- Covers a wire feeder that rides on a welding robot's arm.
- The feeder's frame is 328 mm long and 158 mm wide, with a wall at each end. Datum: the upper edge of the tray it stands in; the frame's top is 196 mm above that.
- One long side is open over its full height. On the other, a door fills the opening from 1.5 to 153.5 mm above the datum.
- M4 threads in the frame's side flanges, 13 mm from the rear wall and 16 mm from the front one: at 22 and 162 mm height on the open side, at 162 mm only above the door.
- A 60 W motor inside must lose its heat.
- Spatter and grinding dust fall from above; the arm shakes it.
- 400 a year.

One sheet can close the top, the open side and the strip over the door, so I make a lopsided U from 1.2 mm DC01. It is 330 mm long and overlaps each end wall by 1 mm. The long leg stops 0.5 mm above the tray and the short one 0.5 mm above the door.

The two shoulders are rolled to 10 mm radius. They leave no sharp corner along the feeder's top.

Eight louvres in the long leg let the motor's heat out. Each is 58 x 11 mm, pressed 4 mm inward and open at its top. The sheet above overhangs the opening, and what falls into the recess slides out again down its slope.

Holes and louvres are made on a turret punch while the blank is flat; laser cutting alone couldn't form the louvres. Six M4 screws hold the hood, four on the long leg and two on the short.

The model, in CadQuery:

```python
"""Feeder hood, as it lies on the arm: z = 0 is the elbow's axis, 265 below the tray's upper edge. The open side looks to -Y, the front to +X."""

import cadquery as cq

ELBOW_RISE = 155  # from the elbow's axis up to the forearm's
CLEAR = {3: 3.4, 4: 4.5, 5: 5.5, 6: 6.6, 8: 9, 10: 11}

TRAY_Z = ELBOW_RISE + 90
TRAY_T = 3
TRAY_LIP = 14
FEEDER_REAR = -121
FEEDER_FRONT = 207
FEEDER_HALF = 79
FEEDER_TOP = 461
HOOD_T = 1.2
HOOD_R = 10
TRAY_EDGE = TRAY_Z + 2 * TRAY_T + TRAY_LIP

DOOR_HIGH = FEEDER_TOP - 42.5
HOOD_SCREWS = [(x, z) for x in (FEEDER_REAR + 13, FEEDER_FRONT - 16) for z in (TRAY_EDGE + 22, FEEDER_TOP - 34)]
HOOD_HALF = FEEDER_HALF - HOOD_R
HOOD_REAR, HOOD_FRONT = FEEDER_REAR - 1, FEEDER_FRONT + 1
LOUVRE, LOUVRE_PITCH = (58, 11, 4), 16.5  # pressed inward, open at the top
HOOD_LOUVRES = [(x, -FEEDER_HALF, 401 - LOUVRE_PITCH * k) for x in (23, 106) for k in range(4)]

# The folded sheet, drawn from the rear: a long side at -Y, a short flange at +Y
outer, bend = FEEDER_HALF + HOOD_T, FEEDER_TOP - HOOD_R
cover = (
    cq.Workplane("YZ", origin=(HOOD_REAR, 0, 0))
    .moveTo(-outer, TRAY_EDGE + 0.5)
    .lineTo(-outer, bend)
    .tangentArcPoint((-HOOD_HALF, FEEDER_TOP + HOOD_T), relative=False)
    .lineTo(HOOD_HALF, FEEDER_TOP + HOOD_T)
    .tangentArcPoint((outer, bend), relative=False)
    .lineTo(outer, DOOR_HIGH + 0.5)
    .lineTo(FEEDER_HALF, DOOR_HIGH + 0.5)
    .lineTo(FEEDER_HALF, bend)
    .tangentArcPoint((HOOD_HALF, FEEDER_TOP), relative=False)
    .lineTo(-HOOD_HALF, FEEDER_TOP)
    .tangentArcPoint((-FEEDER_HALF, bend), relative=False)
    .lineTo(-FEEDER_HALF, TRAY_EDGE + 0.5)
    .close()
    .extrude(HOOD_FRONT - HOOD_REAR)
)

# Screw holes; the lower ones pass below the short flange
cover = cover.cut(
    cq.Workplane("XZ").pushPoints(HOOD_SCREWS).circle(CLEAR[4] / 2).extrude(outer + 1, both=True)
)

# One louvre: ends at 45 degrees, back sloping down to the wall
length, width, height = LOUVRE
hood = (
    cq.Workplane("XY")
    .polyline([(-length / 2, 0), (length / 2, 0), (length / 2 - height, height), (height - length / 2, height)])
    .close()
    .extrude(width / 2, both=True)
    .intersect(
        cq.Workplane("YZ")
        .polyline([(0, -width / 2), (height, width / 2), (0, width / 2)])
        .close()
        .extrude(length, both=True)
    )
)
for place in HOOD_LOUVRES:
    cover = cover.union(hood.translate(place))
for x, y, z in HOOD_LOUVRES:
    cover = cover.cut(hood.translate((x, y - HOOD_T, z)))

result = cover
```
